Design the driven bar of a robot leg's parallelogram. Datum: the servo horn's axis, with "along" running toward the far pivot and "out" away from the leg's middle.

- Horn: 20 mm across, four M2.5 threads on a 13 mm circle at 45° to the bar, 6 mm eye.
- Far pivot: 136 mm along, a flanged ball bearing 8 mm outside and 3 mm wide, flange 9.2 x 0.6 mm.
- Cross plate to the twin bar: 5 mm thick, with M2.5 threads in its end at 63, 83 and 103 mm along, 6 mm out.
- End stop: the bar carries an M5 set screw 18.5 mm along and 7.65 mm inward. Its point runs in a slot in the knee plate, 3 mm away.
- Motion: −15° to 60°. Torque: up to 4.7 N m at the horn.
- 16 a year.

Everything this bar meets lies in one plane, so it is a flat piece: 2 mm 6061-T6, laser-cut, with the bearing seat and the stop nut's hole reamed afterwards.

The knee end is 24 mm wide, which leaves 2 mm round the 20 mm horn. It swells inward to hold the stop screw. Two millimetres of sheet is too thin for an M5 thread, so a 6.4 mm hole takes a press nut.

Along the middle, the inner edge runs 5 mm from the pivots' line. The outer edge reaches 11 mm, to carry the cross plate's three 2.8 mm holes. Just past the stop the bar is 16.4 mm wide. There the peak torque leaves 4.7 x 96 / 136 = 3.3 N m, or 37 MPa, far below yield.

The far end is an 18 mm wide lobe round a 7.99 mm seat, so the bearing presses in and its flange rests on the sheet.

The part in FreeCAD (millimetres):

```python
"""Rear link."""

import math
import FreeCAD as App
import Part
from FreeCAD import Vector

THICK = 2
FREE25 = 2.8
STOP_HOLE = 6.4
HORN_D = 20
HORN_CIRCLE = 13
HORN_EYE = 6
HORN_HOLES = [(HORN_CIRCLE / 2 * math.cos(math.radians(a)), HORN_CIRCLE / 2 * math.sin(math.radians(a))) for a in (45, 135, 225, 315)]
PIVOT_OD = 8
PIVOT_SEAT = PIVOT_OD - 0.01                # reamed N7 for the bearing
PIVOT_LOBE = 9
LINK_L = 136
CROSS_H = 55
CROSS_OUT, CROSS_SHIFT, CROSS_SCREWS = 6, 15, (-20, 0, 20)      # off the pivots' line, off the link's middle
CROSS_REAR = LINK_L / 2 + CROSS_SHIFT
LINK_EDGE = 5
LINK_RANGE = (-15, 60)
KNEE_SWING = (LINK_RANGE[1] - LINK_RANGE[0]) / 2
KNEE_STOP_R = 20
KNEE_STOP_ANGLE = math.radians(LINK_RANGE[1] - KNEE_SWING)
KNEE_STOP = (-KNEE_STOP_R * math.sin(KNEE_STOP_ANGLE), KNEE_STOP_R * math.cos(KNEE_STOP_ANGLE))    # on the rear link, so that its slot lies on the servo's face
SIDE = Vector(1, 0, 0)                      # normal of the outlines, whose x, y are y, z
THROUGH = 400


def rounded(*corners):
    """An outline through (x, y) or (x, y, radius)."""
    points = [Vector(0, c[0], c[1]) for c in corners]
    bends = []
    for i, corner in enumerate(corners):
        point = points[i]
        if len(corner) == 2:
            bends.append([point])
            continue
        radius = corner[2]
        back = (points[i - 1] - point).normalize()
        ahead = (points[(i + 1) % len(points)] - point).normalize()
        half = back.getAngle(ahead) / 2
        inward = (back + ahead).normalize()
        reach = radius / math.tan(half)
        bends.append([point + back * reach, point + inward * (radius / math.sin(half) - radius), point + ahead * reach])
    edges = []
    for i, bend in enumerate(bends):
        edges.append(Part.LineSegment(bends[i - 1][-1], bend[0]).toShape())
        if len(bend) == 3:
            edges.append(Part.Arc(*bend).toShape())
    return Part.Face(Part.Wire(edges))


def holes(d, spots):
    return [Part.makeCylinder(d / 2, 2 * THROUGH, Vector(-THROUGH, y, z), SIDE) for y, z in spots]


def horn_pattern():
    return holes(FREE25, HORN_HOLES) + holes(HORN_EYE, [(0, 0)])


def link(middle, knee_r, *shoulder):
    """A link's bar: the knee's pivot at the origin, z along it, y outward; an ear carries the cross plate. shoulder: the inner edge's corners at the knee."""
    ear, end, r = CROSS_OUT + 5, LINK_L + PIVOT_LOBE, PIVOT_LOBE
    outline = rounded((-knee_r, -knee_r, knee_r - 1), (knee_r, -knee_r, knee_r - 1), (knee_r, 12), (ear, middle - CROSS_H / 2), (ear, middle + CROSS_H / 2),
                      (r, LINK_L - 12), (r, end, r - 1), (-r, end, r - 1), (-r, LINK_L - 8, 8), (-LINK_EDGE, LINK_L - 22, 8), *shoulder)
    bar = outline.translated(SIDE * (-THICK / 2)).extrude(SIDE * THICK)
    bar = bar.cut(holes(FREE25, [(CROSS_OUT, middle + z) for z in CROSS_SCREWS]))
    return bar.cut(holes(PIVOT_SEAT, [(0, LINK_L)]))


p = link(CROSS_REAR, HORN_D / 2 + 2, (-LINK_EDGE, 34, 8), (-16, 22, 7))
p = p.cut(horn_pattern() + holes(STOP_HOLE, [KNEE_STOP]))

result = p
Part.show(result)
```
